- Folding arm of a mini quadcopter; carries one motor. The same piece must serve all four corners, which fold in opposite directions. Datum: hinge axis u 0, heights z above ground; mm.
- Hinge: 3.8 boss, thrust faces at z 13.75 and 18.7. The shell hangs over the arm's root at z 18.7 too, as far as u 6 when folded.
- A sprung finger, 2.6 wide with 35° flanks and its nose at radius 3.45 when free, presses toward the axis at z 13.8 to 14.6, opposite the open arm. It must catch when open and after 105° of folding.
- Motor: 7 × 16, vertical at u 21.1, front face z 24.3, front boss 2.5.
- A cap, 8.9 diameter, closes the motor from below at z 14.3. Its two prongs, 3.2 over both, stand 4.5 to 5.7 outboard of the motor axis, with barbs at z 18.3.
- A guard's 3.0 peg rises to z 15.2, 6.8 inboard of the motor axis.
- Two 0.6 leads run from motor to hinge, where they drop into a gutter round the boss.
- Load: 15 N upward at the motor.
- 400,000 a year.

One mould can serve every corner if the arm is symmetrical where it matters. The ring therefore has three notches: one for open and one for folding each way. ABS, injection moulded, is stiff enough for the load.

The bore is 3.96 mm, for 0.08 mm play a side. The beam is 5.6 mm wide, 5.3 mm high and narrows to a ridge. Its underside has a lead channel 1.9 mm wide and 2.7 mm deep, kept narrow so that the arm resists twisting. Near the root it narrows to 1.15 mm to nip the leads, then opens to 3.2 mm beside the ring. There the section is weakest: 15 N × 16.8 mm on about 9 mm³ gives 28 MPa, against about 42 MPa for ABS.

The motor enters from below and stops on a lip. Four ribs at 6.9 mm grip the 7 mm can, while the bore clears it at 7.1 mm. Four slots at the top let heat out. A small notched hood takes the cap's prongs, and a 3.2 mm pocket takes the peg.

The part in CadQuery (millimetres):

```python
"""Arm."""

import math
import cadquery as cq

WALL = 1.0
DRAFT = 1.0
RIB_DRAFT = 0.6
PLAY = 0.1
ARM = 21.1  # hinge to rotor
FOLD = 105  # folded, the aircraft is 64 wide
MOUTH_Z1 = 18.7
PIVOT_D = 3.8
SIDE_PLAY, END_PLAY = 0.08, 0.05  # of the ring, on each side
RING_D, RING_Z, CAM_D, CAM_H = 6.3, 13.8, 7.9, 0.8
DETENT_DEPTH = 0.3
DETENT_FLANK = 35
FINGER_TIP = (2.6, 0.9)
ARM_Z, ARM_W, ARM_EAVE, ARM_RIDGE, RIDGE_W = 14.3, 5.6, 16.1, 19.6, 1.2
ARM_STEP = (7.6, 8.2)
RING_TOP = MOUTH_Z1 - END_PLAY
LEAD_WAY, LEAD_WAY_Z, LEAD_GRIP, GRIP_END = 1.9, 17, 1.15, 9  # the channel is no wider than the leads need, so that the arm resists twisting
POCKET_W, POCKET_ROOM = 3.2, 0.3  # it widens for the guard's peg, with this room behind and over it
FUNNEL = (2.95, 4.8, 3.2, 15.3)  # from, to, width and top of the pocket in which the leads turn down into the gutter
POD_D, POD_TOP = 9, 25.3
COLLAR_D, COLLAR_TOP = 9.5, 17.2
POD_SLOT_W, POD_SLOT_Z = 1.5, 21  # the cooling slots run out at the top
KEY_W, KEY_R, KEY_TOP, KEY_HOOD_W = 3.2, 5.7, 19.1, 5.3
KEY_LEDGE = 18.3
SNAP_ROOM = 0.25  # under the barbs, once the cap seats on the motor
CAP_D = 8.9
MOTOR_D = 7
MOTOR_NOSE = 2.5
MOTOR_Z = POD_TOP - WALL  # its front face
MOTOR_SEAT, SEAT_L = MOTOR_D - 0.1, 2.8  # a seat is straight for this length, and drafted beyond
POD_BORE, GRIP_RIB_D = MOTOR_D + 0.1, 0.8  # four ribs reach in to the seat's size; they are drawn uncrushed, and the can crushes each by 0.05
PEG_R = 6.8
PEG_D = 3.0
PEG_TOP = 15.2


def both_halves(points):
    return [*points, *((-x, y) for x, y in reversed(points))]


def polygon(points):
    return cq.Sketch().polygon([*points, points[0]])


def rectangle(x0, x1, y0, y1):
    return polygon([(x0, y0), (x1, y0), (x1, y1), (x0, y1)])


def rounded(width, height, radius, at=(0, 0)):
    return cq.Sketch().push([at]).rect(width, height).reset().vertices().fillet(radius)


def prism(outline, z0, z1, angle=DRAFT):
    """The outline drawn from z0 to z1, narrowing on the way by the draft."""
    plane = cq.Plane(origin=(0, 0, z0), xDir=(1, 0, 0), normal=(0, 0, math.copysign(1, z1 - z0)))
    return cq.Workplane(plane).placeSketch(outline).extrude(abs(z1 - z0), taper=angle)


def pin(x, y, tip_d, z0, z1, angle=RIB_DRAFT):
    """A round post or core pin from its root at z0 to its tip at z1."""
    height = abs(z1 - z0)
    root_r = tip_d / 2 + height * math.tan(math.radians(angle))
    way = cq.Vector(0, 0, math.copysign(1, z1 - z0))
    return cq.Workplane(obj=cq.Solid.makeCone(root_r, tip_d / 2, height, cq.Vector(x, y, z0), way))


def turned(points):
    """A half section (r, z) turned about z."""
    return cq.Workplane("XZ").polyline(points).close().revolve(360, (0, 0, 0), (0, 1, 0))


def wedge(nose, width, thickness):
    """A blunt wedge that points at the pivot, with its nose at that radius."""
    flank = 0.6
    half = [(-nose, width / 2 - flank / math.tan(math.radians(DETENT_FLANK))), (-nose - flank, width / 2), (-nose - thickness, width / 2)]
    return polygon([*half, *((u, -v) for u, v in reversed(half))])


def detent_notch():
    """Its floor lies clear of the finger's nose, so that the finger bears on both flanks and leaves no play."""
    clear = 0.1
    outline = wedge(CAM_D / 2 - DETENT_DEPTH - clear, FINGER_TIP[0] - 2 * clear / math.tan(math.radians(DETENT_FLANK)), 1)
    return prism(outline, RING_Z - 1, RING_Z + CAM_H + 1, 0)


def arm_hollows():
    """What is open from below: the pivot's bore, the lead channel, the peg's pocket, the motor's seat and the notch for the cap's clip."""
    r = PIVOT_D / 2 + SIDE_PLAY
    bore = turned([(0, RING_Z), (r + 0.3, RING_Z), (r, RING_Z + 0.3), (r - 0.045, RING_TOP), (0, RING_TOP)])
    half = POCKET_W / 2 + 0.03
    pocket = prism(rectangle(ARM - PEG_R - PEG_D / 2 - POCKET_ROOM, ARM - POD_D / 2, -half, half), ARM_Z, PEG_TOP + POCKET_ROOM)
    grip = prism(rectangle(FUNNEL[1] - 0.5, GRIP_END, -LEAD_GRIP / 2, LEAD_GRIP / 2), ARM_Z, LEAD_WAY_Z, RIB_DRAFT)  # the root stays stout, and nips the leads
    funnel = prism(rectangle(FUNNEL[0] - 1, FUNNEL[1], -FUNNEL[2] / 2, FUNNEL[2] / 2), RING_Z, FUNNEL[3]).cut(pin(0, 0, 2 * FUNNEL[0], RING_TOP, RING_Z - 0.1))
    lead_way = prism(rectangle(FUNNEL[1] + 1.4, ARM - 2, -LEAD_WAY / 2, LEAD_WAY / 2), ARM_Z, LEAD_WAY_Z)
    seat = turned([(0, ARM_Z), (POD_BORE / 2 + 0.37, ARM_Z), (POD_BORE / 2 + 0.07, ARM_Z + 0.5), (POD_BORE / 2, MOTOR_Z - SEAT_L), (POD_BORE / 2, MOTOR_Z),
                   (MOTOR_NOSE / 2 + 0.3, MOTOR_Z), (MOTOR_NOSE / 2 + 0.28, POD_TOP), (0, POD_TOP)])
    rib = turned([(0, MOTOR_Z - SEAT_L - 1), (0.1, MOTOR_Z - SEAT_L - 1), (GRIP_RIB_D / 2, MOTOR_Z - SEAT_L + 0.2), (GRIP_RIB_D / 2, MOTOR_Z + 0.1), (0, MOTOR_Z + 0.1)])
    ribs = cq.Workplane("XY").polarArray((MOTOR_SEAT + GRIP_RIB_D) / 2, 45, 360, 4).eachpoint(lambda place: rib.val().moved(place))
    seat = seat.cut(ribs)
    return [bore, pocket, grip, funnel, lead_way, seat.translate((ARM, 0, 0)), key_notch().intersect(key_hood())]


def key_notch():
    return prism(rectangle(ARM + CAP_D / 2, ARM + KEY_R + 1, -KEY_W / 2 - PLAY, KEY_W / 2 + PLAY), ARM_Z, KEY_TOP, RIB_DRAFT)


def key_hood():
    return prism(rounded(4, KEY_HOOD_W, 0.6, (ARM + KEY_R - 2, 0)), ARM_Z, KEY_LEDGE - SNAP_ROOM)


def pod_slots():
    slot = prism(rectangle(MOTOR_D / 2 - 0.25, POD_D, -POD_SLOT_W / 2 - 0.08, POD_SLOT_W / 2 + 0.08), POD_TOP + 0.5, POD_SLOT_Z)
    return [slot.rotate((0, 0, 0), (0, 0, 1), angle).translate((ARM, 0, 0)) for angle in range(0, 360, 90)]


def make_arm():
    beam = (
        cq.Workplane("YZ")
        .polyline(both_halves([(ARM_W / 2, ARM_Z), (ARM_W / 2 - 0.03, ARM_EAVE), (RIDGE_W / 2, ARM_RIDGE)]))
        .close()
        .extrude(ARM)
    )
    step = (
        cq.Workplane("XZ")
        .polyline([(-1, RING_TOP), (ARM_STEP[0], RING_TOP), (ARM_STEP[1], ARM_RIDGE + 0.1), (-1, ARM_RIDGE + 0.1)])
        .close()
        .extrude(4, both=True)
    )
    beam = beam.cut(step)
    ring = turned([(0, RING_Z), (CAM_D / 2, RING_Z), (CAM_D / 2, RING_Z + CAM_H), (RING_D / 2 + 0.05, RING_Z + CAM_H + 0.45), (RING_D / 2, RING_TOP), (0, RING_TOP)])
    pod = turned([(0, ARM_Z), (COLLAR_D / 2, ARM_Z), (COLLAR_D / 2 - 0.05, COLLAR_TOP), (POD_D / 2 + 0.03, COLLAR_TOP + 0.1),
                  (POD_D / 2 - 0.05, POD_TOP - 0.4), (POD_D / 2 - 0.45, POD_TOP), (0, POD_TOP)])
    arm = ring.union(beam).union(pod.translate((ARM, 0, 0))).union(key_hood())
    for turn in (-FOLD, 0, FOLD):  # detent notches: open, and folded either way
        arm = arm.cut(detent_notch().rotate((0, 0, 0), (0, 0, 1), turn))
    for hollow in [*arm_hollows(), *pod_slots()]:
        arm = arm.cut(hollow)
    return arm


result = make_arm()
```
